- The upper end of a drone's folding leg: it joins the leg tube to its pivot and to the link that swings it.
- Datum: pivot axis and the leg's middle plane.
- Pivot: two flanged bushes with 10 mm bodies, 8 mm long, and 1.4 mm flanges. The whole must run in a fork 34 mm wide.
- Leg tube: 25 mm outside, its upper end 30 mm below the pivot. It must come off for repair.
- Link: 6 mm thick with a 10 mm lined bore, running 32.2 to 38.2 mm from the middle plane. Its joint on the leg is 34 mm below the pivot and 13.5 mm inboard of the tube's axis.
- The link pushes with up to 4.7 kN in a hard landing.
- Used outdoors; 66° of swing, twice a flight.
- Quantity: 20 a year.

The link runs well to one side of the leg, so its pin is an overhung beam, and that settles the material. The pin stands on a 16 mm boss. Where the boss meets the lug, 4.7 kN acts on a 19.7 mm lever: 92 N m on 402 mm³ is 230 MPa. That is close to the yield of 6061, so I mill the socket from 7075, with boss and pin in one piece. The pin's end takes an M5 screw to keep the link on.

The lug is 31 mm wide. With two 1.4 mm flanges it fills 33.8 mm of the fork. A 10 mm bore runs straight through for both bushes.

The tube enters a 25.05 mm bore, 40 mm deep. Its lower part is a sleeve with a 1 mm slit and two M3 pinch screws, so the tube can be changed. The slit is shaped for a 32 mm saw. A 14 mm window through the lug takes out metal between the pivot and the tube.

The model, in CadQuery:

```python
"""Leg socket."""

import math
import cadquery as cq

PITCH = {2.5: 0.45, 3: 0.5, 4: 0.7, 5: 0.8, 6: 1, 6.35: 1.27, 8: 1.25}
CLEAR = {2.5: 2.9, 3: 3.4, 4: 4.5, 5: 5.5, 6: 6.4, 6.35: 6.6}
COUNTERBORE = 6
LEAD_IN = 0.4
TUBE_SEAT = 25.05
SLEEVE_R, EAR_TIP, EAR_HALF, PINCH_AT, PINCH_SEAT, SLIT = 15, 22, 5, 17.5, 4.5, 1
SOCKET_DEPTH = 40
LEG_TOP = 30
LUG_W = 31
BUSH_D = 10
LEG_PINCH, LEG_NECK, LUG_WINDOW, SLIT_ROOT, SLIT_SAW = (51, 63), 44, 14, 11, 32
CRANK_X = 32
JOURNAL_PLAY = 0.06
LINK_PIN = 10
LINK_PIN_L = 6.3
PIN_THREAD = 9
LEG_BOSS = 16
LEG_PIN = (13.5, -34)  # on the leg: inboard of its axis, and along it
X = cq.Vector(1, 0, 0)
Z = cq.Vector(0, 0, 1)


def polar(r, angle):
    return r * math.cos(math.radians(angle)), r * math.sin(math.radians(angle))


def tangent(r, point, side):
    """Where a line from the point touches the circle of radius r about the origin."""
    return polar(r, math.degrees(math.atan2(point[1], point[0]) + side * math.acos(r / math.hypot(*point))))


def rod(at, along, d, length):
    return cq.Workplane(cq.Plane(origin=at, normal=along)).circle(d / 2).extrude(length)


def seat(at, along, d, depth, through=False):
    """A fitted bore with a lead-in at its mouth, or at both."""
    at = cq.Vector(at)
    bore = rod(at, along, d, depth)
    for place, inward in [(at, along)] + [(at + along * depth, -along)] * through:
        bore = bore.union(cq.Workplane(obj=cq.Solid.makeCone(d / 2 + LEAD_IN, d / 2, LEAD_IN, place, inward)))
    return bore


def tap(at, along, d, depth):
    """A blind thread, drilled three pitches deeper."""
    return rod(at, along, d, depth).union(rod(at, along, round(d - PITCH[d], 2), depth + 3 * PITCH[d]))


def pinch(at, out):
    """The hole of a pinch screw, from its place in the slit: counterbore, clearance, and thread beyond the slit."""
    at = cq.Vector(at)
    return (
        rod(at + out * PINCH_SEAT, out, COUNTERBORE, SLEEVE_R)
        .union(rod(at, out, CLEAR[3], PINCH_SEAT))
        .union(rod(at, -out, 3, SLEEVE_R))
    )


mouth, neck, heel, toe = -LEG_TOP - SOCKET_DEPTH, -LEG_NECK, (EAR_TIP, -26), (-SLEEVE_R, -22)

lug = (
    cq.Workplane("YZ")
    .moveTo(-SLEEVE_R, neck)
    .lineTo(EAR_TIP, neck)
    .lineTo(*heel)
    .lineTo(*tangent(10, heel, 1))
    .threePointArc((0, 10), tangent(10, toe, -1))
    .lineTo(*toe)
    .close()
    .extrude(LUG_W / 2, both=True)
)

# A clamp's section: a ring that runs out into an ear
touch = tangent(SLEEVE_R, (EAR_HALF, EAR_TIP), -1)
sleeve = (
    cq.Workplane("XY", origin=(0, 0, mouth))
    .moveTo(-EAR_HALF, EAR_TIP)
    .lineTo(EAR_HALF, EAR_TIP)
    .lineTo(*touch)
    .threePointArc((0, -SLEEVE_R), (-touch[0], touch[1]))
    .close()
    .extrude(neck - mouth)
)

slit = (
    cq.Workplane("YZ")
    .center(SLIT_ROOT + SLIT_SAW / 2, mouth)
    .slot2D(2 * (neck - 4 - mouth) + SLIT_SAW, SLIT_SAW, 90)
    .extrude(SLIT / 2, both=True)
)

result = (
    lug.union(sleeve)
    .union(rod((-LUG_W / 2, *LEG_PIN), -X, LEG_BOSS, CRANK_X - LUG_W / 2))
    .cut(seat((0, 0, mouth), Z, TUBE_SEAT, SOCKET_DEPTH))
    .cut(seat((LUG_W / 2, 0, 0), -X, BUSH_D, LUG_W, True))
    .cut(rod((LUG_W / 2, 1, -17), -X, LUG_WINDOW, LUG_W))
    .union(rod((-CRANK_X, *LEG_PIN), -X, LINK_PIN - JOURNAL_PLAY, LINK_PIN_L))
    .cut(tap((-CRANK_X - LINK_PIN_L, *LEG_PIN), X, 5, PIN_THREAD + 1.5))
    .cut(slit)
)
for z in LEG_PINCH:
    result = result.cut(pinch((0, PINCH_AT, -z), X))
```
